Sixteen soft covers a year close both ends of eight packed sail blades on a spacecraft. Each closes the mouth of a sleeve round the pack. The sleeve's front is a half circle of cloth, 75.5 mm in radius inside, and straight sides 13 mm long run back from it. Behind them lies an aluminium cradle: a flat plate 76 mm behind the rear ends of the sides, and square to it, on one side, a flat tray that stops 120 mm from the pack's middle. On the other side the cloth bends in by 15 degrees and runs straight to the plate, but over the last 38 mm before the sleeve's edge it ends 4 mm above it. The plate's corners are cut back, to 120 mm from the pack's middle at the tray and 124 mm at the leaning cloth. In flight the front of the cloth folds open over the tray's front edge, 35 mm ahead of the half circle's centre, to let the blade out. From there round to the middle of the opposite straight side it must stay free of the cover. The sleeve's edge is 133 mm from the pack's middle, and the hardware inside ends at 120 mm. To stay well clear of a neighbouring pack, the cover may reach no more than 33 mm beyond the edge. The cover must keep dust and sunlight off thin film, and have nothing that snags when packs turn past each other.

A flat piece of cloth across a mouth 164 mm long would flutter and crease. I give the end a domed shape, which stands by itself without a frame and has no sharp corner.

The dome rises 28 mm, 5 mm less than the limit. Its section is a quarter ellipse that runs smoothly into the sides. The outline follows the sleeve's front and sides: 75.5 mm radius and a 13 mm straight part, so the cover fits inside them without a fold. At the rear it does not: alone, its half circle would leave both corners at the plate open, by 31 mm at the tray and 20 mm at the leaning cloth, and let in dust and sunlight. So a flat gusset of the same fabric fills each of these corners at the skirt's inner end. It laps 5 mm round the skirt, to which it is sewn. Its other edges turn in as hems, with 10 mm to bond to plate and tray and to sew to the leaning cloth. The hem at the tray ends 23 mm from the sleeve's edge, as it first bridges the 7 mm between the skirt and the ends of tray and plate. It also laps 10 mm inside the sleeve's straight side. The one at the leaning cloth bridges 3 mm to the plate, and runs on inside the sleeve to 48 mm from its edge, so that it closes the 4 mm slit under that cloth and laps 10 mm past the slit's end. Between the corners stands the fork that carries the rolled blade, 92 mm wide and 18.5 mm from the edge, so there the hem on the plate ends at 16 mm.

Tray and leaning cloth change sides from one end of a pack to the other, so eight covers have their gussets in mirror image of the other eight.

A skirt 6 mm deep enters the sleeve and gives the needle a flat band to sew through. Only the cloth that stays is sewn to it; the part that opens just lies over it, or the blade could not come out. Nothing inside touches it, as the hardware stops 13 mm short of the edge.

The fabric is 1 mm thick, stretched over a form, set and trimmed. One form serves all sixteen, and a shell in one piece has no seams in the dome to leak light.

CAD program (CadQuery, mm):

```python
"""Cover end."""

import cadquery as cq

YOKE_Z = 146
YOKE_T = 20
CRADLE_Z = YOKE_Z + YOKE_T
PACK_R = 76
WRAP_T = 0.5
NOSE_Z = 257
CRADLE_T = 2
BACK_Z = CRADLE_Z + CRADLE_T + PACK_R  # centre of the cover's rear curve
END_H, END_SKIRT, END_T = 28, 6, 1

# Gussets in the rear corners, for an end with the tray at +y; the pack's other end has the mirror image
PLATE = (BACK_Z - NOSE_Z) / 2 - PACK_R  # the plate's face
# Their outside: in the sleeve's side, along the tray, round its bend, along the plate and up the leaning cloth
SEAT = [(3.5, 74.8), (-16.5, PACK_R), (PLATE + 2, PACK_R), (PLATE, PACK_R - 2), (PLATE, -57.8), (-25.9, -72.4)]
INWARD = [(0, -1), (0, -1), (0.4, -1), (1, -0.4), (1, 0.8), (0, 1)]  # from there to their inside, for each mm of cloth
INSIDE = [(x + END_T * u, y + END_T * v) for (x, y), (u, v) in zip(SEAT, INWARD)]
# Hems: depth from the sleeve's edge, then corner and size of the field where they run so deep. The deep ones pass beside the fork, which is 92 wide
HEMS = [(16, (-90, -80), (100, 160)),  # all round
        (23, (-90, 47), (100, 33)),  # at the tray
        (48, (-90, -80), (21.5, 33))]  # over the slit under the leaning cloth, and 10 up that cloth


def pillow(out, skirt):
    """The solid shape of a pack's end, so far out from the sleeve's inside. z = 0 is the sleeve's edge; +z points away from the pack's middle, and +x to the front."""
    radius, height, straight = PACK_R - WRAP_T + out, END_H + out, (NOSE_Z - BACK_Z) / 2
    return (
        cq.Workplane("YZ", origin=(straight, 0, 0))
        .moveTo(0, -skirt)
        .lineTo(radius, -skirt)
        .lineTo(radius, 0)
        .ellipseArc(radius, height, 0, 90)
        .close()
        .revolve(180, (0, 0), (0, -1))
        .faces("<X")
        .extrude(-straight)
        .mirror("YZ", union=True)
    )


def gusset_webs():
    """The flat part of both gussets, with a lap round the skirt for the needle; the dome's hollow is cut out of it later."""
    lap = cq.Workplane("XY").workplane(offset=-END_SKIRT).polyline(SEAT).close().extrude(END_T)
    return (
        cq.Workplane("XY")
        .workplane(offset=-END_SKIRT)
        .polyline(SEAT)
        .close()
        .extrude(END_SKIRT - 1)
        .intersect(pillow(END_T, END_SKIRT))
        .union(lap)
    )


part = pillow(0, END_SKIRT).union(gusset_webs()).cut(pillow(-END_T, 2 * END_SKIRT))
for depth, corner, size in HEMS:
    field = cq.Workplane("XY", origin=(*corner, -depth)).box(*size, depth, centered=False)
    hem = (
        cq.Workplane("XY")
        .workplane(offset=-depth)
        .polyline(SEAT + INSIDE[::-1])
        .close()
        .extrude(depth - END_SKIRT + END_T)
        .intersect(field)
    )
    part = part.union(hem)

result = part
```
